Please design the middle section of a hobby servo's case, 100,000 a year, for dusty use. z starts at the servo's base, y at mid-length.

- Seams: z 5.8 (40.5 x 20.2 mm), where the bottom cover's lip, broken for the motor with its wall and for the rubber neck, reaches up inside to z 6.7, and z 27.5 (top case 40.3 x 20). Four 2 mm screws pass through at 15.2 x 35.5.
- y −10.35: a 17 mm motor seats at z 21.7, with a front bush 5.5 x 1.6 and a 1.6 hole 5.5 to its side. Above its pinion, a 3.5 x 2 bush tops out at z 30.9 inside a wheel hollowed to 8 mm.
- y −1.35: an equal bush tops out at z 24.5, under a 15.7 mm wheel driven by the motor pinion.
- y 10.15: a bearing, bore 6, width 3.5, starts at z 28 and carries 312 N. A 12 x 5 sensor with a 3.2 x 3 neck on top hangs from z 23; its screw is 8.1 out at −55°.
- A 15.8 mm wide board lies at z 2.8 to 3.6. At y 11.5 each edge has a notch, 2.4 mm long, which leaves 14.1 mm between them.
- A rubber neck, 5.6 x 4.4, crosses the +y wall at the lower seam.

One part has to place the motor, two bushes, a bearing and a sensor to each other, so I mould it whole in PA6-GF30, cored from both ends with 0.6° of draft.

A 1.2 mm deck at z 23 to 24.2 carries all five. The motor's pilot is a closed ring of 5.52 mm, so 0.02 mm of play sets the first mesh. A 1.5 mm peg enters the hole in the motor's face and takes its torque. Over the pinion stands a bridge, cut flat on one side so that the 15.7 mm wheel can reach the pinion. It carries the upper of the two bushes.

The bearing slides on a 5.99 mm boss, hollow for the sensor's shaft. At its foot, 312 N x 1.75 mm / 19.2 mm³ gives 28 MPa. Ribs run from the boss to the side and end walls.

The notch for the rubber neck is 3.9 mm high, so it squeezes the neck by 0.5 mm. Two legs guide the board, and a lip locates the top case.

CAD program (FreeCAD, mm):

```python
"""Middle case."""

import FreeCAD as App
import Part
from FreeCAD import Vector
from math import atan2, cos, degrees, radians, sin, sqrt, tan

LENGTH, WIDTH = 40.5, 20.2  # standard servo size, at the lower seam
TOP_LENGTH, TOP_WIDTH = 40.3, 20  # top case at its seam
LOWER_SEAM = 5.8
UPPER_SEAM = 27.5
CORNER_R = 0.7
WALL = 1.1
DRAFT = 0.6  # degrees, on every moulded wall but the straight seats and the bearing's boss
LEAD_IN, CHAMFER, BREAK = 0.3, 0.2, 0.1  # at the mouth of seats and on spigots, on small ones, and on the edge of the upper seam
OUT_Y = (LENGTH - WIDTH) / 2  # output axis, as far from the end as from the sides
SCREW_PITCH = (15.2, 35.5)
SCREW_HOLE_D = 2.2
PILOT_D = 1.7
POST_R = 2.1
LIP_T, LIP_H, UPPER_LIP_H, LIP_GAP, LIP_END_GAP = 0.85, 0.9, 0.7, 0.05, 0.3  # lips inside both seams


class Gear:
    """An involute spur gear."""

    def __init__(self, module, teeth):
        self.module = module
        self.teeth = teeth


PINION_2, WHEEL_3 = Gear(0.4, 9), Gear(0.4, 36)
PINION_3, OUTPUT_WHEEL = Gear(0.5, 13), Gear(0.5, 33)
MID_Y = OUT_Y - PINION_3.module * (PINION_3.teeth + OUTPUT_WHEEL.teeth) / 2  # middle pin
FAR_Y = MID_Y - PINION_2.module * (PINION_2.teeth + WHEEL_3.teeth) / 2  # far axis: second gear and motor
DECK_Z, DECK_T = 24.2, 1.2
WHEEL_1_T = 1
WHEEL_2_T = 1.8
OUTPUT_T = 4.2
GEAR_PLAY, END_PLAY = 0.2, 0.1  # end play of the compound gears; of the middle pin and the output
GEAR_GAP, PINION_OVER = GEAR_PLAY + 0.3, 0.2  # between gears that overlap; the third pinion reaches past its wheel
WHEEL_1_Z = DECK_Z + 0.3
WHEEL_2_Z = WHEEL_1_Z + WHEEL_1_T + GEAR_GAP
PINION_3_Z = WHEEL_2_Z + WHEEL_2_T + GEAR_GAP
OUTPUT_Z = PINION_3_Z + PINION_OVER
OUTPUT_TOP = OUTPUT_Z + OUTPUT_T
HAT_T = 1.8
BRIDGE_Z = OUTPUT_TOP - HAT_T  # the second gear rests here
BUSH_D = 3.5
BUSH_L = 2
BUSH_PROUD = 0.15
LOWER_BUSH_Z = WHEEL_1_Z - BUSH_L
BRIDGE_BUSH_Z = BRIDGE_Z - BUSH_L
BUSH_BOSS_D = 5.2
BUSH_FLOOR = 0.8
PLASTIC_PRESS = 0.03  # interference of metal in the mouldings
BRIDGE_R, BRIDGE_FLAT, BRIDGE_ROOF_Z = 3.6, 0.8, BRIDGE_BUSH_Z - BUSH_FLOOR  # bridge over the motor pinion, open toward the first wheel
WELL_BAY = 8  # break in the side lips beside the first wheel
BEARING_BORE = 6
LOWER_BEARING_D, LOWER_BEARING_W = 13, 3.5
RING_PLAY = 0.01
RECESS_DEPTH = 3
LOWER_BEARING_Z = OUTPUT_Z + RECESS_DEPTH - LOWER_BEARING_W
FOOT_D, FOOT_FLAT = 7.6, 3.1  # foot of the deck's bearing boss
DECK_RIBS, DECK_RIB_T, DECK_RIB_PITCH = 3, 0.9, 2.2  # brace that boss against the last mesh, to each side and to the end
MOTOR_D = 17
MOTOR_L = 18
MOTOR_Z = LOWER_BUSH_Z - BUSH_FLOOR  # its face seats here
MOTOR_PILOT_D, MOTOR_PILOT_H, PILOT_PLAY = 5.5, 1.6, 0.02  # its front bush centres it in the deck
MOTOR_PEG_X, MOTOR_PEG_D, MOTOR_PEG_H = 5.5, 1.5, 1  # a peg of the deck enters a hole in its face, clocks it and takes its torque
MOTOR_GAP = 0.05
POCKET_OPEN = 2
SEAT_RIB_T, LEDGE_W = 0.9, 8  # ribs under the deck, and the ledge over the board
POT_D = 12
POT_H = 5
POT_SEAT_H = 2
POT_GAP = 0.05
POT_BUSH_D = 3.2
POT_EAR_RADIUS = 8.1
POT_EAR_ANGLE = -55
POT_EAR_D = 4
POT_Z = DECK_Z - DECK_T
POT_EAR = (POT_EAR_RADIUS * cos(radians(POT_EAR_ANGLE)), POT_EAR_RADIUS * sin(radians(POT_EAR_ANGLE)))
BOARD_W = 15.8
BOARD_T = 0.8
BOARD_Z = MOTOR_Z - MOTOR_L - END_PLAY - BOARD_T
GUIDE_X = 7.1
GUIDE_Y = 11.5
GROMMET_W = 5.6
CABLE_NOTCH_H = 3.9
SLOPE = tan(radians(DRAFT))


def arc(x, y, z, radius, start, end):
    """A level arc between two angles, in degrees."""
    angles = [radians(a) for a in (start, (start + end) / 2, end)]
    return Part.Arc(*[Vector(x + radius * cos(a), y + radius * sin(a), z) for a in angles]).toShape()


def outline(x, y, z, width, length, radius=0):
    """A level rectangle about its centre, with round corners if it has a radius."""
    a, b = width / 2 - radius, length / 2 - radius
    corners = [(x + a, y + b), (x - a, y + b), (x - a, y - b), (x + a, y - b)]
    if not radius:
        return Part.makePolygon([Vector(i, j, z) for i, j in corners + corners[:1]])
    arcs = [arc(i, j, z, radius, 90 * n, 90 * n + 90) for n, (i, j) in enumerate(corners)]
    edges = []
    for n in range(4):
        edges += [Part.makeLine(arcs[n - 1].Vertexes[-1].Point, arcs[n].Vertexes[0].Point), arcs[n]]
    return Part.Wire(edges)


def block(x, y, width, length, z, amount, radius=0, lean=-1):
    """Extrudes a rectangle up or down, with walls that lean in by the draft, or out with lean=1."""
    grow = lean * abs(amount) * SLOPE
    end = outline(x, y, z + amount, width + 2 * grow, length + 2 * grow, radius + grow if radius else 0)
    return Part.makeLoft([outline(x, y, z, width, length, radius), end], True, True)


def disc(x, y, radius, z, amount, lean=-1):
    """Extrudes a circle up or down, with a wall that leans in by the draft, or out with lean=1."""
    way = Vector(0, 0, 1 if amount > 0 else -1)
    return Part.makeCone(radius, radius + lean * abs(amount) * SLOPE, abs(amount), Vector(x, y, z), way)


def edges_at(shape, z):
    return [e for e in shape.Edges if abs(e.BoundBox.ZMin - z) < 1e-3 and abs(e.BoundBox.ZMax - z) < 1e-3]


def chamfered(shape, z, size):
    return shape.makeChamfer(size, edges_at(shape, z))


def peg(x, y, d, root, tip):
    """A round boss or cored hole with draft: d at its tip, wider at its root."""
    return disc(x, y, d / 2 + abs(tip - root) * SLOPE, root, tip - root)


def seat(x, y, d, mouth, floor, lead_in=LEAD_IN):
    """A short, straight seat with a chamfered mouth."""
    base, way = Vector(x, y, mouth), Vector(0, 0, 1 if floor > mouth else -1)
    hole = Part.makeCylinder(d / 2, abs(floor - mouth), base, way)
    return hole.fuse(Part.makeCone(d / 2 + lead_in, d / 2, lead_in, base, way))


def corner_posts(radius, z, amount):
    """The four screw posts, each run out into its corner, wider away from z."""
    return [
        block(i * (SCREW_PITCH[0] / 2 + 2 * radius), j * (SCREW_PITCH[1] / 2 + 2 * radius),
              6 * radius, 6 * radius, z, amount, radius, lean=1)
        for i in (-1, 1) for j in (-1, 1)
    ]


def motor_bore():
    """The motor's pilot in the deck, closed all round, and the room for its pinion under the bridge."""
    pilot_d, pilot_top = MOTOR_PILOT_D + PILOT_PLAY, MOTOR_Z + MOTOR_PILOT_H
    pilot = seat(0, FAR_Y, pilot_d, MOTOR_Z, pilot_top, CHAMFER)
    return pilot.fuse(disc(0, FAR_Y, pilot_d / 2, pilot_top, BRIDGE_ROOF_Z - pilot_top))


def cable_notch():
    """The notch for the grommet in the end wall."""
    return block(0, LENGTH / 2 - WALL / 2, GROMMET_W, 3 * WALL, LOWER_SEAM, CABLE_NOTCH_H)


SCREW_PLACES = [(i * SCREW_PITCH[0] / 2, j * SCREW_PITCH[1] / 2) for i in (-1, 1) for j in (-1, 1)]

inside_w, inside_l = WIDTH - 2 * WALL, LENGTH - 2 * WALL
lip_w, lip_l = TOP_WIDTH - 2 * WALL - 2 * LIP_GAP, TOP_LENGTH - 2 * WALL - 2 * LIP_GAP
pocket_r = MOTOR_D / 2 + MOTOR_GAP + (MOTOR_Z - LOWER_SEAM) * SLOPE
ledge_z, ear_z = BOARD_Z + BOARD_T, POT_Z - POT_H
bearing_top, lip_top, waist = LOWER_BEARING_Z + LOWER_BEARING_W, UPPER_SEAM + UPPER_LIP_H, (LOWER_SEAM + UPPER_SEAM) / 2


def room_outline(z):
    """Outline of the electronics room at this height, with round corners where the curved wall meets the sides."""
    inset = (z - LOWER_SEAM) * SLOPE
    x, y = inside_w / 2 - inset, inside_l / 2 - inset
    corner_x = inside_w / 2 - CORNER_R
    rise = sqrt((pocket_r + LIP_T + CORNER_R) ** 2 - corner_x ** 2)
    corner_y, angle = FAR_Y + rise, degrees(atan2(rise, corner_x))
    a, b, c, d = Vector(x, corner_y, z), Vector(x, y, z), Vector(-x, y, z), Vector(-x, corner_y, z)
    return Part.Wire([
        Part.makeLine(a, b),
        Part.makeLine(b, c),
        Part.makeLine(c, d),
        arc(-corner_x, corner_y, z, CORNER_R - inset, 180, 360 - angle),
        arc(0, FAR_Y, z, pocket_r + LIP_T + inset, 180 - angle, angle),
        arc(corner_x, corner_y, z, CORNER_R - inset, 180 + angle, 360),
    ])


case = block(0, 0, WIDTH, LENGTH, LOWER_SEAM, UPPER_SEAM - LOWER_SEAM, CORNER_R)
case = chamfered(case, UPPER_SEAM, BREAK)

# Lips, and the well for the lower gears with the ribs of the bearing boss
lip = block(0, 0, lip_w, lip_l, UPPER_SEAM, UPPER_LIP_H)
lip = lip.cut(corner_posts(POST_R + LIP_END_GAP, UPPER_SEAM, UPPER_LIP_H))
case = case.fuse(chamfered(lip, lip_top, CHAMFER))
well_h = DECK_Z - lip_top
well = block(0, 0, lip_w - 2 * LIP_T, lip_l - 2 * LIP_T, lip_top, well_h)
well = well.fuse(block(0, MID_Y, lip_w + 2 * LIP_GAP, WELL_BAY, lip_top, well_h))
deck_ribs = []
for i in range(DECK_RIBS):
    shift = (i - (DECK_RIBS - 1) / 2) * DECK_RIB_PITCH
    deck_ribs.append(block(0, OUT_Y + shift, WIDTH, DECK_RIB_T, lip_top, well_h, lean=1))
    deck_ribs.append(block(shift, OUT_Y + WIDTH / 2, DECK_RIB_T, WIDTH, lip_top, well_h, lean=1))
well = well.cut(corner_posts(POST_R, lip_top, well_h) + deck_ribs)
case = case.cut(well)
case = case.cut(peg(0, OUT_Y, LOWER_BEARING_D + 2 * GEAR_GAP, lip_top, LOWER_BEARING_Z - GEAR_GAP))

# Motor pocket and electronics room with a curved wall between them
room_h = POT_Z - LOWER_SEAM
posts = corner_posts(POST_R, LOWER_SEAM, room_h)
room = Part.makeLoft([room_outline(LOWER_SEAM), room_outline(POT_Z)], True, True)
case = case.cut(room.cut(posts))
open_l = FAR_Y - POCKET_OPEN + inside_l / 2
opening = block(0, (open_l - inside_l) / 2, inside_w, open_l, LOWER_SEAM, room_h)
case = case.cut(opening.cut(posts))
case = case.cut(disc(0, FAR_Y, pocket_r, LOWER_SEAM, room_h))
ledge_h = ledge_z - LOWER_SEAM
ledge = disc(0, FAR_Y, pocket_r + LIP_T, LOWER_SEAM, ledge_h)
ledge = ledge.common(block(0, FAR_Y + WIDTH / 2, LEDGE_W, WIDTH, LOWER_SEAM, ledge_h))
ledge = ledge.cut(disc(0, FAR_Y, pocket_r, LOWER_SEAM, ledge_h, lean=1))
case = case.fuse(ledge)
case = case.cut(cable_notch())

# A rib on each side wall, with a leg that guides the board inside the cover's lip
rib_z = LOWER_SEAM + LIP_H + LIP_END_GAP
rib_draft, leg_draft = (POT_Z - rib_z) * SLOPE, (rib_z - BOARD_Z) * SLOPE
for side in (-1, 1):
    rib = block(side * (GUIDE_X + inside_w / 2) / 2, GUIDE_Y,
                inside_w / 2 - GUIDE_X + 2 * (rib_draft + leg_draft), SEAT_RIB_T + 2 * (rib_draft + leg_draft),
                POT_Z, rib_z - POT_Z)
    leg = block(side * (GUIDE_X + BOARD_W / 2) / 2, GUIDE_Y,
                BOARD_W / 2 - GUIDE_X + 2 * leg_draft, SEAT_RIB_T + 2 * leg_draft,
                rib_z, BOARD_Z - rib_z)
    case = case.fuse([rib, chamfered(leg, BOARD_Z, CHAMFER)])
case = case.removeSplitter()

# Ribs that the motor seats on with the peg that clocks it, and the bridge over its pinion
case = case.fuse([
    disc(0, FAR_Y, BRIDGE_R, POT_Z, MOTOR_Z - POT_Z),
    block(0, FAR_Y, inside_w, SEAT_RIB_T, POT_Z, MOTOR_Z - POT_Z),
    block(0, FAR_Y, SEAT_RIB_T, inside_w, POT_Z, MOTOR_Z - POT_Z),
    disc(0, MID_Y, BUSH_BOSS_D / 2, POT_Z, MOTOR_Z - POT_Z),
])
motor_peg = peg(MOTOR_PEG_X, FAR_Y, MOTOR_PEG_D, POT_Z, MOTOR_Z - MOTOR_PEG_H)
case = case.fuse(chamfered(motor_peg, MOTOR_Z - MOTOR_PEG_H, CHAMFER))
bridge_h = BRIDGE_ROOF_Z + WALL - DECK_Z
bridge = disc(0, FAR_Y, BRIDGE_R, DECK_Z, bridge_h)
bridge = bridge.cut(block(0, FAR_Y + BRIDGE_FLAT + BRIDGE_R / 2, WIDTH, BRIDGE_R, DECK_Z, bridge_h, lean=1))
case = case.fuse(bridge)
case = case.fuse(peg(0, FAR_Y, BUSH_BOSS_D, BRIDGE_ROOF_Z, BRIDGE_Z - BUSH_PROUD))
case = case.removeSplitter()
case = case.cut(motor_bore())
case = case.cut(seat(0, FAR_Y, BUSH_D - PLASTIC_PRESS, BRIDGE_Z - BUSH_PROUD, BRIDGE_BUSH_Z, CHAMFER))
case = case.cut(seat(0, MID_Y, BUSH_D - PLASTIC_PRESS, DECK_Z, LOWER_BUSH_Z, CHAMFER))

# Hollow boss for the lower bearing, seat and screw boss of the potentiometer
foot_h = LOWER_BEARING_Z - DECK_Z
foot = disc(0, OUT_Y, FOOT_D / 2, DECK_Z, foot_h)
foot = foot.cut(block(0, OUT_Y - FOOT_FLAT - FOOT_D / 2, FOOT_D, FOOT_D, DECK_Z, foot_h, lean=1))
case = case.fuse(foot)
spigot = Part.makeCylinder((BEARING_BORE - RING_PLAY) / 2, LOWER_BEARING_W, Vector(0, OUT_Y, LOWER_BEARING_Z))
case = case.fuse(chamfered(spigot, bearing_top, LEAD_IN))
case = case.fuse(peg(0, OUT_Y, POT_D + 2 * WALL, POT_Z, POT_Z - POT_SEAT_H))
case = case.fuse(peg(POT_EAR[0], OUT_Y + POT_EAR[1], POT_EAR_D, POT_Z, ear_z))
case = case.removeSplitter()
case = case.cut(peg(0, OUT_Y, POT_D + 2 * POT_GAP, ear_z, POT_Z))
case = case.cut(peg(0, OUT_Y, POT_BUSH_D, POT_Z, bearing_top))
case = case.cut(seat(POT_EAR[0], OUT_Y + POT_EAR[1], PILOT_D, ear_z, POT_Z))

# Screw holes, cored from both ends
for x, y in SCREW_PLACES:
    case = case.cut(peg(x, y, SCREW_HOLE_D, LOWER_SEAM, waist))
    case = case.cut(peg(x, y, SCREW_HOLE_D, UPPER_SEAM, waist))

result = case.removeSplitter()
Part.show(result)
```
